- Three of these, stacked, hold a flat antenna board 30 mm in front of a layer of absorber. They should be as near to air as possible.
- Datum: antenna axis.
- Around it: a metal cup, 151 mm inside.
- Through the middle runs a feed board, up to 17 mm wide along x at this height and 0.8 mm thick. The absorber discs below leave a slot of 40 × 14 mm for it.
- It bears only the board's weight and flight vibration.
- Sealed housing, outdoor temperatures.
- 1,200 a year.

Plain foam is already mostly air, and holes take it further. Six windows of 36 mm on a 47 mm radius remove over a third of the disc. Webs of at least 10 mm remain between the windows, at the rim and round the slot, so the disc can still be handled and glued without tearing.

The disc is 150 mm across, which leaves 0.5 mm all round in the cup. Three sheets of 10 mm make the 30 mm.

The middle slot repeats the absorber's 40 × 14 mm. The feed board would pass a smaller one, but then the air around it would change partway up.

At 1,200 a year, a steel-rule die cuts outline, slot and windows in one stroke. Every edge is square to the sheet, which is all such a die can do and all that this disc needs.

The model, in build123d:

```python
"""Foam spacer."""

import math
from build123d import *

FOAM_T = 10
FOAM_D = 150
FOAM_SLOT = (40, 14)
FOAM_WINDOW = 36
FOAM_WINDOW_R = 47
CUT = Mode.SUBTRACT


def polar(r, angle):
    return (r * math.cos(math.radians(angle)), r * math.sin(math.radians(angle)))


FOAM_WINDOWS = [polar(FOAM_WINDOW_R, 30 + 60 * k) for k in range(6)]
holes = FOAM_WINDOWS
d = FOAM_WINDOW

with BuildPart() as disc:
    with BuildSketch():
        Circle(FOAM_D / 2)
        SlotOverall(*FOAM_SLOT, mode=CUT)
        with Locations(*holes):
            Circle(d / 2, mode=CUT)
    extrude(amount=FOAM_T)

result = disc.part
```
